The user of a robotic mower sets the cutting height with this control, often with wet or gloved hands. It turns 289 degrees through nine settings, 36 degrees apart, and must show which one is chosen.

Heights are from the console's top face, on the axis of the stem. The stem is 18 mm across, ends 4.2 mm up and has a hole for a 2.9 mm screw in its end. Two flats at right angles, each 7.3 mm from the axis, start 3 mm below the face. The stem comes up in a 24 mm opening, whose floor lies 4 mm below the face. At 21 mm radius stands a boss 9 mm wide and 5.6 high, with a 5 mm ball pushed up by 11 N; the ball's centre works at 4.8 mm and can sink by 1. The console has a tick for each setting round the knob. At the middle setting one flat faces the middle tick, the other lies 90 degrees anticlockwise from it, seen from above, and the ball's boss stands opposite that tick. Keep below 11 mm, level with the surrounding cover. It sits in full sun. Volume is 20,000 a year.

The ball's boss reaches out to 25.5 mm from the axis, so the knob has to be a hollow cap that passes over it. That sets the inside at about 26 mm radius and the outside at 57 mm across, a good size for a gloved hand. Its top stands 9 mm above the console and its skirt stops 1 mm above it.

I mould it in ASA for the sun, with a 2.5 mm top. Ten dimples, 0.8 mm deep, lie under the top at 21 mm radius. Their edges slope at about 46 degrees, so the ball holds with roughly 11 × 21 = 230 N mm before friction.

The hub reaches 2.7 mm down into the opening and grips both flats. As they stand at right angles, it fits only one way round, and the pointer groove always agrees with the scale. The screw head sinks into a recess, just below the top.

The model, in CadQuery:

```python
"""Height knob, at its middle setting, with the pointer toward +X.

z runs up from the ground: the console's top face is at z = 288.
"""

import math
import cadquery as cq

SMALL_CLEAR = 3.3
SMALL_BOSS = 6.4
STEM_D, STEM_TOP, STEM_FLAT = 18, 292.2, 7.3
KNOB_D, KNOB_TOP, KNOB_FOOT, KNOB_T = 57, 297, 289, 2.5
KNOB_SEAT = 294.4  # under its screw
CLICKS = 10
DETENT_R = 21
BALL_D = 5
DIMPLE = 0.8
BALL_Z = KNOB_TOP - KNOB_T + DIMPLE - BALL_D / 2
CONSOLE_Z, CONSOLE_T = 288, 3


def lean(height, draft):
    return abs(height) * math.tan(math.radians(draft))


def peg(root, tip, d, draft=1.0):
    """A round boss or hole down the axis, d across at its root."""
    return cq.Workplane(obj=cq.Solid.makeCone(d / 2, d / 2 - lean(tip - root, draft), root - tip, cq.Vector(0, 0, root), cq.Vector(0, 0, -1)))


r, under, hub = KNOB_D / 2, KNOB_TOP - KNOB_T, CONSOLE_Z - CONSOLE_T + 0.3
knob = (
    cq.Workplane("XZ")
    .polyline([(0, KNOB_TOP), (r - 0.4, KNOB_TOP), (r, KNOB_FOOT), (r - 2.2, KNOB_FOOT), (r - 2.4, under), (10.8, under), (10.6, hub), (0, hub)])
    .close()
    .revolve(360, (0, 0), (0, 1))
    .edges(">Z")
    .fillet(2)
)

# socket for the stem, with its two flats
flat = STEM_FLAT + 0.1
flats = (
    cq.Workplane("XY", origin=((flat - STEM_D) / 2, (flat - STEM_D) / 2, hub))
    .rect(STEM_D + flat, STEM_D + flat)
    .extrude(under - hub, taper=0.53)
)
socket = (
    cq.Workplane("XY", origin=(0, 0, hub))
    .circle(STEM_D / 2 - 0.06)
    .extrude(under - hub, taper=0.53)
    .intersect(flats)
)
knob = knob.cut(socket)

# screw boss and hole
knob = (
    knob.union(peg(under, STEM_TOP, SMALL_BOSS + 4.4))
    .cut(peg(KNOB_TOP, KNOB_SEAT, SMALL_BOSS))
    .cut(peg(KNOB_SEAT, STEM_TOP, SMALL_CLEAR + 0.1))
)

# detent dimples
ball = cq.Workplane("XY").sphere(BALL_D / 2 + 0.1).rotate((0, 0, 0), (0, 1, 0), 90).val()
dimples = (
    cq.Workplane("XY", origin=(0, 0, BALL_Z - 0.1))
    .polarArray(DETENT_R, 0, 360, CLICKS)
    .eachpoint(lambda loc: ball.moved(loc), True)
)
knob = knob.cut(dimples)

# pointer
less = lean(0.5, 5)
pointer = (
    cq.Workplane("XY", origin=(r - 8, 0, KNOB_TOP))
    .rect(10, 1.4)
    .workplane(offset=-0.5)
    .rect(10 - 2 * less, 1.4 - 2 * less)
    .loft(ruled=True)
)

result = knob.cut(pointer)
```
